In the pivot of hand shears, one blade swings under a disc spring and a nut. This washer lies between blade and spring, so that the swinging neither wears the spring nor loosens the nut. Heights are from the blade's outer face.

- Bolt: a 4.5 mm square with its corners turned to 5.97 mm, from 0.5 mm below the blade's outer face to 1.5 mm above it. It does not turn with the blade.
- Spring: 6.2 mm bore, resting on the washer with 140 N. At least 0.4 mm of the square must stand out to centre it.
- Nut: its rim, from 13.2 to 14.5 mm in diameter, lands on the washer as a solid stop.
- The blade has a 6 mm bore and turns up to 124.5° against the washer, with little oil. Toward its cutting edge the outer face is flat only to 4.8 mm from the bolt's axis; from there it bends away with a radius of 4.5 mm.
- Cloth passes over the pivot and must not catch.

Needed: 50,000 a year.

Phosphor bronze runs well on hard steel with little oil, and comes as strip, so the washer is pierced and blanked in one die and tumbled to take off the burr.

The square hole is 4.65 mm. Its 0.15 mm of play lets the washer slide along the bolt and follow the blade, yet it cannot spin. The hole's corners are rounded by 0.4 mm, which spares the punch and still clears the bolt's turned corners.

At 1 mm thick it leaves 0.5 mm of the square for the spring. The outside is 14.5 mm: the nut's whole rim finds support, and the washer does not stick out beyond it. Over the blade's bend, though, the washer's edge overhangs by up to 2.5 mm and stands up to 0.7 mm clear of the steel. A loose thread can get in there, so it is still open whether cloth catches: cut fraying cloth with the first shears. If it does catch, the blade needs a flat recess for the washer, 15 mm wide and 0.8 mm deep, which leaves 1.7 mm of its 2.5 mm there; the bolt's square and thread, the spring and the nut then move 0.8 mm down with the washer.

Spread over the flat face round the 6 mm bore, some 118 mm² under the washer, 140 N is about 1.2 MPa. The drag that the square has to hold is small, roughly 140 × 0.15 × 5 mm ≈ 0.1 N m.

The model, in CadQuery:

```python
"""Keyed washer."""

import cadquery as cq

KEYED_D, KEYED_T, KEYED_PLAY = 14.5, 1, 0.15
SQUARE = 4.5
CHAMFER = 0.4

keyhole = (
    cq.Workplane("XY")
    .rect(SQUARE + KEYED_PLAY, SQUARE + KEYED_PLAY)
    .extrude(KEYED_T)
    .edges("|Z")
    .fillet(CHAMFER)
)

result = cq.Workplane("XY").circle(KEYED_D / 2).extrude(KEYED_T).cut(keyhole)
```
